A robot vacuum's brush roller is driven at one end by a small reduction drive, which needs a case on the outside of the roller cradle's end wall. With z 0 on that wall, z outward, x 0 on the roller's axis and x toward the motor (mm), the wall has a 19.8 hole round the axis, its upper half in the cradle and its lower half in the guard that snaps on below, and the cradle has screw bosses at (15.6, ±19.3), and the roller's flange turns at z -5.5; the case holds a 12 x 16 x 6 bronze bush on the axis for a 24.2 gear at z 2.3 to 7, a 2 mm pin at x 15.6 for an idler 26.2 across its belt and reaching z 14.3, and, on the cradle's side at x 41.46, a motor with a 10 mm boss and M2.5 threads at y ±8. The roller sees up to 0.3 N m, hair and dust must stay out of the grease, and 100,000 are needed a year.

The gear's teeth push with 0.3 / 0.0117 = 26 N, and shaft centres must not spread under that, so the case is moulded in nylon with 30 % glass.

It is a tub 14.5 mm high that follows gear and idler closely, and is 28 mm across at the motor, to clear the heads of its two screws. The floor is 2 mm thick; the walls lean 1.2 degrees to leave the mould and go from about 2.0 mm at the floor to 1.5 mm at the rim.

A 19.6 mm collar reaches 4.5 mm through the cradle's wall. It centres the drive on the roller and gives the bush its full 6 mm of length, yet stays 1 mm clear of the flange. The bush is pressed in by 0.06 mm against a shoulder.

The pin stands in a 3.6 mm pad, which lifts the idler off the floor. Two ears take the cradle's screws, and three bosses, cored to 1.9 mm, take those of a cover.

The model, in CadQuery:

```python
"""Drive case."""

import math
import cadquery as cq

DRAFT = 0.5
STEEP = 1.2
WALL, THIN, RIB = 2, 1.8, 1.4
BLEND = WALL / 2
ENTRY = 0.4
SMALL_BOSS = 5
SMALL_CLEAR = 2.4
CASE_H = 14.5
HARD_PILOT = 1.9
SEAT_GRIP = 0.06
PIN_D = 2
SHOULDER = 0.5  # that a pin or bush is pressed home against
THRUST_D, THRUST_TOP = 3.6, WALL + 0.6  # pads that the gears run on, so that the scars of their gates stay clear of the floor
DRIVE_STAGE = (0.6, 13, 39)
IDLER_X = DRIVE_STAGE[0] * (DRIVE_STAGE[1] + DRIVE_STAGE[2]) / 2
BELT_SPAN = 25.86
DRIVE_MOTOR_X = IDLER_X + BELT_SPAN
DRIVE_EARS, DRIVE_SCREWS = [(IDLER_X, 19.3), (IDLER_X, -19.3)], [(31, 18), (31, -18), (0, 17.8)]
BUSH_OD = 16
BUSH_L = 6
DRIVE_COLLAR = 19.6
BIG_MOTOR_BOSS = 10
BIG_MOTOR_PITCH = 16


def polar(radius, angle, x=0):
    return x + radius * math.cos(angle), radius * math.sin(angle)


def level(z):
    return cq.Workplane("XY", origin=(0, 0, z))


def rounds(diameter, z, points=((0, 0),)):
    return level(z).pushPoints(list(points)).circle(diameter / 2)


def ears(points, width, reach=3):
    """Screw ears that run a little way toward the body that carries them."""
    centres = [(x, y - math.copysign(reach / 2, y)) for x, y in points]
    return level(0).pushPoints(centres).slot2D(width + reach, width, 90)


def drive_plan(z, inset=0):
    """Three circles in a row and their tangents."""
    r0, r1, r2 = 15 - inset, 16.2 - inset, 14 - inset
    lean0 = math.acos((r0 - r1) / IDLER_X)
    lean1 = math.acos((r1 - r2) / BELT_SPAN)
    a, b = polar(r0, lean0), polar(r1, lean0, IDLER_X)
    c, d = polar(r1, lean1, IDLER_X), polar(r2, lean1, DRIVE_MOTOR_X)
    return (
        level(z)
        .moveTo(*a)
        .lineTo(*b)
        .threePointArc((IDLER_X, r1), c)
        .lineTo(*d)
        .threePointArc((DRIVE_MOTOR_X + r2, 0), (d[0], -d[1]))
        .lineTo(c[0], -c[1])
        .threePointArc((IDLER_X, -r1), (b[0], -b[1]))
        .lineTo(a[0], -a[1])
        .threePointArc((-r0, 0), a)
        .close()
    )


# the case and its screw ears
case = (
    drive_plan(0)
    .extrude(CASE_H, taper=STEEP)
    .union(ears(DRIVE_SCREWS, SMALL_BOSS).extrude(CASE_H, taper=STEEP))
    .union(ears(DRIVE_EARS, SMALL_BOSS + 0.5).extrude(WALL))
)
cavity = drive_plan(CASE_H, THIN).extrude(WALL - CASE_H, taper=STEEP).faces("<Z").edges().fillet(BLEND)
case = case.cut(cavity)
case = case.cut(rounds(HARD_PILOT, CASE_H, DRIVE_SCREWS).extrude(RIB - CASE_H, taper=DRAFT))

# the collar and the seat of its bush
case = (
    case.union(rounds(DRIVE_COLLAR, 0).extrude(WALL - BUSH_L - SHOULDER, taper=DRAFT))
    .cut(rounds(BUSH_OD - SEAT_GRIP, WALL - BUSH_L).extrude(BUSH_L))
    .cut(rounds(BUSH_OD - 2, WALL - BUSH_L - SHOULDER).extrude(SHOULDER))
    .cut(rounds(BUSH_OD + 2 * ENTRY, WALL).extrude(-(ENTRY + 0.1), taper=45))
)

# the seat of the idler's pin
idler = [(IDLER_X, 0)]
case = (
    case.union(rounds(THRUST_D, WALL, idler).extrude(THRUST_TOP - WALL))
    .cut(rounds(PIN_D, SHOULDER, idler).extrude(THRUST_TOP - SHOULDER))
    .cut(rounds(PIN_D - 0.8, 0, idler).extrude(SHOULDER))
)

# the motor's boss and screws, and the holes of the low ears
motor_screws = [(DRIVE_MOTOR_X, BIG_MOTOR_PITCH / 2), (DRIVE_MOTOR_X, -BIG_MOTOR_PITCH / 2)]
case = (
    case.cut(rounds(BIG_MOTOR_BOSS + 0.1, 0, [(DRIVE_MOTOR_X, 0)]).extrude(WALL))
    .cut(rounds(2.8, 0, motor_screws).extrude(WALL))
    .cut(rounds(SMALL_CLEAR, 0, DRIVE_EARS).extrude(WALL))
)

result = case
```
